One bearing of a wheel shaft must be held endways and sealed where the shaft leaves its housing. From the housing's face, the outer ring of the bearing lies 10 mm deep in a 160 mm bore. A locknut of 120 mm diameter turns with the shaft and stands 6 mm out of the face; the shaft's 90 mm thread ends 10 mm from the face, and beyond it the shaft is 85 mm across and runs in a lip seal of 85 x 105 x 10 mm. Six M10 threads lie on a 185 mm circle. Another rotating hub begins 37 mm from the face. If the wheel slides sideways, the bearing pushes outward with 39 kN. The hall is dusty; 120 are needed a year.

An 11 mm spigot of 159.9 mm diameter reaches down the bore to clamp the bearing's outer ring. Behind it a 140 mm recess, 24 mm deep, leaves 7 mm in front of the locknut and 3 mm in front of the thread's end. A 3 mm lip with an 89 mm hole separates that space from the seal's seat, which is 105 mm across and as deep as the seal is wide. The cap ends 26 mm from the housing, 11 mm short of the next hub.

Everything is round, so it is turned from C45, from both sides, and the six 11 mm holes are drilled in a jig. The flange is 206 mm across and 12 mm thick. With the thrust on the spigot and the screws 17.5 mm further out, it bends at about 57 MPa; each screw takes 6.5 kN.

A 10 mm spigot wouldn't surely clamp: it would be just as long as the ring is deep, and a bearing of this size may be 0.2 mm narrower than its nominal width, which would leave the ring that much play. The housing's bore may also be some tenths deeper than drawn. So the spigot is turned 11 mm long, and faced at fitting to 0.05 mm more than the depth measured; sealing compound then fills the gap under the flange. Over that gap the screws' own pull bends the flange too, so they are tightened to 25 N m and no more: about 12.5 kN each, 75 kN in all, which is nearly twice the thrust and bends the flange at about 110 MPa.

The part in FreeCAD (millimetres):

```python
"""Open cap. Clamps the inner bearing, which locates the shaft."""

import math
import FreeCAD as App
import Part
from FreeCAD import Vector

CAP_PCD, CAP_SCREWS, CAP_T = 185, 6, 12
OPEN_CAP, OPEN_CAP_BORE = (-11, (159.9, 0), (206, CAP_T), (160, 26)), (-11, (140, 13), (89, 16), (105, 26))   # the spigot is faced at fitting, to 0.05 more than the ring's depth
CLEAR = {3: 3.2, 4: 4.5, 5: 5.5, 6: 6.6, 8: 9, 10: 11, 12: 13.5, 16: 17.5, 20: 22}


def circle(pcd, count, start=0):
    return [(pcd / 2 * math.cos(a), pcd / 2 * math.sin(a)) for a in (math.radians(start + 360 * k / count) for k in range(count))]


def rod(d, start, end, at=((0, 0),)):
    """Round bosses at points of a plane, between two heights above it."""
    return [Part.makeCylinder(d / 2, end - start, Vector(x, y, start)) for x, y in at]


def contour(form, bore=False, lead=1):
    """(radius, z) along a turned form, with a lead-in chamfer on every outer edge."""
    z, steps, sign, points = form[0], form[1:], -1 if bore else 1, []
    for k, (d, end) in enumerate(steps):
        before, after = (not 0 <= n < len(steps) or sign * (d - steps[n][0]) > 0 for n in (k - 1, k + 1))
        points += [(d / 2 - sign * lead, z), (d / 2, z + lead)] if before else [(d / 2, z)]
        points += [(d / 2, end - lead), (d / 2 - sign * lead, end)] if after else [(d / 2, end)]
        z = end
    return points


def turned(form, bore):
    """Half section of a turned piece."""
    points = [Vector(r, 0, z) for r, z in contour(form) + contour(bore, True)[::-1]]
    return Part.Face(Part.makePolygon(points + points[:1]))


CAP_HOLES = circle(CAP_PCD, CAP_SCREWS)

cap = turned(OPEN_CAP, OPEN_CAP_BORE).revolve(Vector(0, 0, 0), Vector(0, 0, 1), 360)
cap = cap.cut(rod(CLEAR[10], 0, CAP_T, CAP_HOLES))

result = cap
Part.show(result)
```
